At the motor end of a ball screw axis, this housing must hold the screw lengthwise and carry the servo in line with it, against 269 N of thrust and, in a crash, about 1,800 N on a urethane ring (24 x 16 x 14) that stands 9 mm out of its front. With x from the front face and z from the bed, it stands at z 8 in a channel 50 wide and holds, on an axis at z 36, two bearings 8 x 22 x 7 from x 13 and a 20 mm coupling at x 34 to 59 whose clamp screws are turned from above; the servo has a 40 mm flange, a 30 mm pilot and two M4 on a 46 circle, at x 76. A cover rests on it at z 53 up to x 59.5 (M4 at x 10), and its lips hang down to z 47 from y ±20.5 outwards; a hood screws on at x 70, y ±20.5, z 59, and a guide block 40 wide, top at z 22, and its rail reach up to 7 mm in under the front; 1,200 a year.

Screw and motor must share one axis, so pilot, ring thread and bearing seat are bored from the motor side in one set-up. With steps this close together the part is milled from 6061-T6; 1,200 a year would not carry a casting die as well.

The bearings stop against a shoulder at x 13, and an M24 x 1 thread behind them takes a clamping ring. At the front the urethane ring is pressed into a 23.2 mm seat, 5 deep. The 8 mm left between both seats carries thrust and crash.

Four M4 screws at about 2.5 kN hold 4 x 2.5 x 0.15 = 1.5 kN by friction. That covers the thrust, and two 4 mm dowels take the rest of a crash. A window 26 x 24 mm opens over the coupling. The front is cut away up to z 22.5 for 8 mm, so guide block and rail meet nothing. The body is 47 wide, and steps in to a 34 mm rib under the cover.

The model, in OpenSCAD:

```openscad
// Bearing housing.

$fn = 96;
eps = 0.01;

// [diameter, value]
PITCH = [[2.5, 0.45], [3, 0.5], [4, 0.7], [5, 0.8]];
CLEAR = [[2.5, 2.7], [3, 3.4], [4, 4.5]];
RUN_OUT = 2;  // pitches that a blind hole is drilled past its thread
REAM_STOCK = 0.2;  // a dowel hole is drilled so much smaller and deeper
REAM_ROOM = 0.7;
LEAD_IN = 0.5;  // chamfers at bores and spigots, and at small holes
EDGE = 0.3;
M4_THREAD = 8.2;  // depth of the blind threads
AXIS_Z = 36;  // ball screw above the bed
SEAT_Z = 8;
DOWEL_D = 4;
DOWEL_ROOM = 6;
COVER_UNDER = 53;
COVER_SCREWS = [-17, 459];  // x along the whole axis, as HOUSING_X and HOOD_X are; the second screw is this housing's
CBORE = [[3, 6], [4, 8]];
FIXED_D = 22;
HOUSING_X = 449;
HOUSING_L = 76;
HOUSING_W = 47;
SHOULDER_Z = 46.5;  // it steps in under the cover's lips
RIB_W = 34;
HEAD_X = 65;  // the motor flange under the hood
HEAD_Z = 59;
PASSAGE_D = 14;
BEARING_X = 13;  // steps of the bore
RING_CORE_X = 26;
RING_THREAD_X = 27.5;
CHAMBER_X = 33.5;
CHAMBER_D = 26;
PILOT_DEEP = 4;
SEAT_LEAD_IN = 0.4;
RELIEF_L = 8;  // rail and guide block run in under the front face, so that the block's end cap meets nothing
RELIEF_Z = 22.5;
WINDOW_X = [34, 60];  // for the coupling's screws
WINDOW_W = 24;
CORNER_R = 4.5;  // milled inside corners
FOOT_Y = 18.5;
FOOT_SEAT = 42;
HOUSING_FEET = [for (x = [18, 52], y = [-FOOT_Y, FOOT_Y]) [x, y]];
HOUSING_DOWELS = [[14, 0], [68, 0]];
HOOD_THREAD = 6.3;
SET_X = 30.5;
BUMPER_SEAT = 23.2;
HOUSING_SINK = 5;
RING_D = 24;
RING_PITCH = 1;
PILOT_D = 30;
MOTOR_PCD = 46;
MOTOR_SCREWS = [for (a = [-1, 1]) [-a * MOTOR_PCD / 2 * sqrt(0.5), a * MOTOR_PCD / 2 * sqrt(0.5)]];
HOOD_X = 509;
HOOD_SCREW_X = 10;
HOOD_SCREW_Y = 20.5;
TO_X = [0, 90, 0];
TO_MINUS_X = [0, -90, 0];
DOWN = [180, 0, 0];

// A closed outline from its half at +y.
function both_sides(half) = concat(
    half,
    [for (i = [len(half) - 1 : -1 : 0]) [-half[i][0], half[i][1]]]
);

// A flat-ended hole down from the origin.
module bore(d, depth, lead_in = 0) {
    translate([0, 0, -depth])
        cylinder(d = d, h = depth + eps);
    if (lead_in > 0)
        translate([0, 0, -lead_in])
            cylinder(r1 = d / 2, r2 = d / 2 + lead_in + eps, h = lead_in + eps);
}

// A blind thread, and the core hole under it.
module tapped(d, depth) {
    pitch = lookup(d, PITCH);
    bore(d, depth);
    bore(d - pitch, depth + RUN_OUT * pitch);
}

// A blind dowel hole, and the pilot hole under it.
module reamed(d, depth) {
    bore(d, depth, EDGE);
    bore(d - REAM_STOCK, depth + REAM_ROOM);
}

// The stepped body.
module bearing_block(length) {
    rotate([90, 0, 90])
        linear_extrude(length)
            polygon(both_sides([
                [HOUSING_W / 2, SEAT_Z],
                [HOUSING_W / 2, SHOULDER_Z],
                [RIB_W / 2, SHOULDER_Z],
                [RIB_W / 2, COVER_UNDER]
            ]));
}

module head() {
    translate([HEAD_X, -HOUSING_W / 2, SEAT_Z])
        cube([HOUSING_L - HEAD_X, HOUSING_W, HEAD_Z - SEAT_Z]);
}

// Rounds the inside corner between the rib's +y side and the head.
module corner_fillet() {
    root = 1;  // sunk into the rib, the head and the shoulder
    translate([HEAD_X, RIB_W / 2, SHOULDER_Z - root])
        linear_extrude(COVER_UNDER - SHOULDER_Z + root)
            difference() {
                translate([-CORNER_R, -root])
                    square(CORNER_R + root);
                translate([-CORNER_R, CORNER_R])
                    circle(CORNER_R);
            }
}

module foot_hole() {
    bore(lookup(4, CBORE), COVER_UNDER - FOOT_SEAT);
    bore(lookup(4, CLEAR), COVER_UNDER - SEAT_Z + eps);
}

module window() {
    translate([WINDOW_X[0], -WINDOW_W / 2, AXIS_Z])
        linear_extrude(COVER_UNDER - AXIS_Z + eps)
            offset(r = CORNER_R) offset(delta = -CORNER_R)
                square([WINDOW_X[1] - WINDOW_X[0], WINDOW_W]);
}

difference() {
    union() {
        bearing_block(HOUSING_L);
        head();
        corner_fillet();
        mirror([0, 1, 0]) corner_fillet();
    }

    for (p = HOUSING_FEET)
        translate([p[0], p[1], COVER_UNDER]) foot_hole();

    translate([COVER_SCREWS[1] - HOUSING_X, 0, COVER_UNDER]) {  // its core hole opens into the passage
        bore(4, M4_THREAD);
        bore(4 - lookup(4, PITCH), COVER_UNDER - AXIS_Z);
    }

    // the urethane ring's seat
    translate([0, 0, AXIS_Z]) rotate(TO_MINUS_X)
        bore(BUMPER_SEAT, HOUSING_SINK, LEAD_IN);

    translate([-eps, -HOUSING_W / 2 - eps, SEAT_Z - eps])
        cube([RELIEF_L + eps, HOUSING_W + 2 * eps, RELIEF_Z - SEAT_Z + eps]);

    for (p = HOUSING_DOWELS)
        translate([p[0], p[1], SEAT_Z]) rotate(DOWN)
            reamed(DOWEL_D, DOWEL_ROOM);

    translate([HOUSING_L, 0, AXIS_Z]) rotate(TO_X) {  // motor pilot, ring thread and bearing seat in line
        bore(PASSAGE_D, HOUSING_L);
        bore(PILOT_D, PILOT_DEEP, LEAD_IN);
        bore(CHAMBER_D, HOUSING_L - CHAMBER_X);
        bore(RING_D, HOUSING_L - RING_THREAD_X);
        bore(RING_D - RING_PITCH, HOUSING_L - RING_CORE_X);
    }
    translate([RING_CORE_X, 0, AXIS_Z]) rotate(TO_X)
        bore(FIXED_D, RING_CORE_X - BEARING_X, SEAT_LEAD_IN);

    window();

    for (p = MOTOR_SCREWS)
        translate([HOUSING_L, p[0], AXIS_Z + p[1]]) rotate(TO_X)
            tapped(4, M4_THREAD);

    for (y = [-HOOD_SCREW_Y, HOOD_SCREW_Y])
        translate([HOOD_X + HOOD_SCREW_X - HOUSING_X, y, HEAD_Z])
            tapped(3, HOOD_THREAD);

    translate([SET_X, 0, COVER_UNDER])
        bore(3, COVER_UNDER - AXIS_Z);
}
```
